Each of three 32 mm ball screws in a gantry machine needs a support at its free end. The same part should also stop the nut if an axis overruns.

Datum: the screw's axis and the near face of its end bearing.
- Bearing 25 × 52 × 15 mm, at up to 2,250 rpm. The screw, up to 1.2 m long, must be free to grow.
- The 32 mm thread runs right up to the bearing.
- A polyurethane ring, 36 × 58 mm, sits round the screw and bears on this part 8 mm before the datum. In an overrun it presses with an estimated 15 kN.
- The mounting face is 52 mm below the axis, in a channel 88 mm wide.
- Moving parts pass 48 mm above the axis.

Indoor, greased. With 200 machines a year, 600 are needed.

The overrun sets the shape. A 6 mm wall takes the ring's 15 kN; about two thirds of it falls on the part of the wall without backing, which gives 10 MPa in shear and roughly 40 MPa in bending. A 34 mm hole lets the thread through.

Behind the wall the 52 mm bore runs out to the far face, much deeper than the bearing. So the bearing floats, and the screw can grow by 0.3 mm for 20 K.

The force acts 52 mm above the base and tips the block with 780 N m. The block is therefore 48 mm long, with four M8 bolts through its full height, 12 and 36 mm from the tipping edge; at 17 kN each they resist 1,630 N m. Two 6 mm dowels help against sliding. The top is 36 mm above the axis, which leaves 4 mm over the bolt heads.

It is milled from 6061 plate, 84 mm wide, and bored from one side.

The part in FreeCAD (millimetres):

```python
"""End support. Its wall toward the nut carries a buffer; the bearing floats in the bore behind it.

The origin is the brief's datum: z runs along the screw, away from the nut, and +x is up, so the mounting face is at x = -52.
"""

import FreeCAD as App
import Part
from FreeCAD import Vector

RIGHT = Vector(1, 0, 0)


def pair(half, about=0):
    return (about - half, about + half)


def seats(x, y, z):
    """A grid of places; each of x, y, z is one number or several."""
    xs, ys, zs = (v if isinstance(v, (list, tuple)) else [v] for v in (x, y, z))
    return [Vector(a, b, c) for a in xs for b in ys for c in zs]


CLEAR = {3: 3.4, 4: 4.5, 5: 5.5, 6: 6.6, 8: 9, 10: 11, 12: 13.5}
SCREW_D = 32
BIG_BEARING = (25, 52, 15)
DRIVE_BASE = 52
DRIVE_HALF = 42
SUPPORT_Z = (-8, 40)
SUPPORT_TOP = 36
SUPPORT_BOLTS = seats(SUPPORT_TOP, pair(34), pair(12, sum(SUPPORT_Z) / 2))
DRIVE_DOWEL = 6
SUPPORT_DOWELS = seats(-DRIVE_BASE, pair(34), sum(SUPPORT_Z) / 2)
DOWN = Vector(0, 0, -1)


def block(x, y, z):
    """A box between three pairs of coordinates."""
    return Part.makeBox(abs(x[1] - x[0]), abs(y[1] - y[0]), abs(z[1] - z[0]), Vector(min(x), min(y), min(z)))


def drill(places, d, depth, way):
    return [Part.makeCylinder(d / 2, depth, place, way) for place in places]


def lead_in(places, d, way, size=0.5):
    return [Part.makeCone(d / 2 + size, d / 2, size, place, way) for place in places]


mouth = [Vector(0, 0, SUPPORT_Z[1])]
support = block((-DRIVE_BASE, SUPPORT_TOP), pair(DRIVE_HALF), SUPPORT_Z)
cuts = drill(mouth, SCREW_D + 2, SUPPORT_Z[1] - SUPPORT_Z[0], DOWN)
cuts += drill(mouth, BIG_BEARING[1], SUPPORT_Z[1] + 2, DOWN)
cuts += lead_in(mouth, BIG_BEARING[1], DOWN)
cuts += drill(SUPPORT_BOLTS, CLEAR[8], SUPPORT_TOP + DRIVE_BASE, -RIGHT)
cuts += drill(SUPPORT_DOWELS, DRIVE_DOWEL + 0.02, 13, RIGHT)
for tool in cuts:
    support = support.cut(tool)

result = support.removeSplitter()
Part.show(result)
```
